An air cylinder raises a sprue picker's arm by its lower end plate. This part links that plate to the cylinder's joint and carries a crosshead with two shock absorbers.

1. Datum: the end plate's face. An M8 screw stands 17.6 mm out of it, on the part's axis.
2. The crosshead is 15.9 mm thick with a 15 mm bore, which has a 0.5 mm lead-in on the end plate's side. Its far face lies 225.2 mm from the datum, and a washer and nut press on it there.
3. The cylinder's joint has an M10×1.25 stud that enters the part by 15 mm and also carries that nut.
4. The absorbers' axes lie 21 mm either side of the part's axis; their nuts are 19.6 mm across corners. The arm's surface is 25 mm away at right angles.
5. Loads: 415 N pull, 482 N push, and up to 0.9 kN from the crosshead toward the end plate.
6. It must be held while the joint is tightened.
7. Yearly need: 300.

The loads are small, so handling and fit decide the shape. Hexagon bar, 19.05 mm across flats, gives a spanner its grip anywhere along the length. Aluminium 6061 keeps the moving mass down.

The bar is sawn and finished on a lathe to 225 mm. One end is tapped M8, 20 mm deep, for the end plate's screw. The other is tapped M10×1.25, also 20 mm, for the stud.

At that end the last 15.7 mm is turned to 14.9 mm, which centres the crosshead. The spigot is 0.2 mm shorter than the crosshead is thick, so the washer clamps the crosshead and not the rod's end. The shoulder left on the hexagon bears on about 113 mm² outside the bore's lead-in, so 0.9 kN presses it with 8 MPa. Round the M10 thread the spigot keeps 96 mm²; the cylinder's pull there is 4 MPa. The nut's clamping force loads both places far more. At 15 N m it is about 7.5 kN (torque over 0.2 times the thread's diameter): 78 MPa in the spigot and, with the 0.9 kN added, 74 MPa on the shoulder. 6061-T6 yields at about 240 MPa. The 50 N m that is usual for a steel M10 would give 25 kN and 260 MPa, and overstrain the spigot, so the nut is tightened to 15 N m and no more.

With its flats toward the absorbers, the rod clears their nuts by 1.7 mm.

The part in CadQuery (millimetres):

```python
"""Push rod."""

from math import cos, radians
import cadquery as cq

INCH = 25.4
LEAD = 0.5  # lead-in of bores, seats and shaft ends
PUSH_D, PUSH_L, PUSH_SPIGOT_D = 0.75 * INCH, 225, 15
CROSS_T = 5 / 8 * INCH

PITCH = {8: 1.25, 10: 1.25}
TAP_DRILL = {8: 6.8, 10: 8.8}
TAP_DEPTH = 20

CROSS_X = PUSH_L + 0.2 - CROSS_T

push = (
    cq.Workplane("YZ")
    .polygon(6, PUSH_D / cos(radians(30)))
    .extrude(CROSS_X)
    .faces(">X")
    .workplane(origin=(CROSS_X, 0, 0))
    .circle((PUSH_SPIGOT_D - 0.1) / 2)
    .extrude(PUSH_L - CROSS_X)
    .faces(">X")
    .edges()
    .chamfer(LEAD)
)

for m, end in ((8, "<X"), (10, ">X")):
    push = (
        push.faces(end)
        .workplane(origin=(0, 0, 0))
        .cboreHole(TAP_DRILL[m], m, TAP_DEPTH, TAP_DEPTH + 3 * PITCH[m])
    )

result = push
```
